Two identical beams squeeze the top yoke of a transformer core from front and rear and carry the lifting points. Design the beam.

Datum: the middle of its face toward the yoke, x along it, z up.
- M12 rods at x = ±320, z = 0 pull 2.9 kN each; springs 25 mm across sit under their nuts.
- A strap at x = 0 pulls 3.1 kN toward the yoke, 49 mm above the datum.
- Links hook on at x = -244, 0 and 244, on the yoke side.
- Lifting lugs, 40 mm wide, go on top at x = ±244 or ±272, about 31 mm out from the yoke face; each lifts 3.2 kN at worst.
- Upright M10 rods pass at x = ±362, M8 lead supports fix on top at x = ±122, and an M8 earth screw at x = -223, all 17 mm out.

Maximum length is 850 mm. It works in hot oil. Quantity: 1,000 a year.

A channel with its back to the yoke gives a flat pressing face, flanges for everything that bolts on top, and room for the rod nuts. It is sawn from 50 x 34 x 4 mm mild steel section, drilled in a jig and painted once its fittings are welded on.

There is 42 mm between the flanges, enough for the 25 mm springs. The 34 mm flange reaches out under the lugs and puts the 17 mm hole line at its middle. The length of 750 mm leaves 7.5 mm of steel beyond the end holes.

Lifting bends it little. With 3,200 N on each of one beam's lugs at 272 and a third of that load on each link, 2,133 N, the moment at the middle is 3,200 x 272 - 2,133 x 244 = 350,000 N mm. Over 6,760 mm³ that is 52 MPa, and mild steel yields at 235 MPa. Sideways it is less stiff. On the end rods alone it would bow 1.9 mm under an even 5.8 kN, so it depends on the strap. Strap and lugs pull off its axis and twist it, which a test lift must prove.

The part in CadQuery (millimetres):

```python
"""Upper clamp."""

import cadquery as cq

PITCH = 244
M8_HOLE, M10_HOLE, M12_HOLE = 9, 11, 14
CLAMP_L, CLAMP_H, CLAMP_W, CLAMP_T = 750, 50, 34, 4
GAUGE = 17  # from the back of the web to the line of flange holes
END_HOLE_X, MID_HOLE_X = 362, PITCH / 2  # for the buyer's coil rods and lead supports
ROD_X = 320
EARTH_X = 223
SIDES = (-1, 1)


def pair(x, d, gauge=GAUGE):
    return [(side * x, -gauge, d) for side in SIDES]


END_HOLES = pair(END_HOLE_X, M10_HOLE)
UPPER_HOLES = {1: END_HOLES + pair(MID_HOLE_X, M8_HOLE) + [(-EARTH_X, -GAUGE, M8_HOLE)], -1: END_HOLES}

beam = (
    cq.Workplane("XY", origin=(0, -CLAMP_W, 0))
    .box(CLAMP_L, CLAMP_W, CLAMP_H, centered=(True, False, True))
    .cut(
        cq.Workplane("XY", origin=(0, -CLAMP_W - CLAMP_T, 0))
        .box(CLAMP_L, CLAMP_W, CLAMP_H - 2 * CLAMP_T, centered=(True, False, True))
    )
    .cut(cq.Workplane("XZ").rarray(2 * ROD_X, 1, 2, 1).circle(M12_HOLE / 2).extrude(CLAMP_T))
)
for flange, holes in UPPER_HOLES.items():
    for x, y, d in holes:
        beam = beam.cut(
            cq.Workplane("XY", origin=(x, y, flange * CLAMP_H / 2)).circle(d / 2).extrude(-flange * CLAMP_T)
        )

result = beam
```
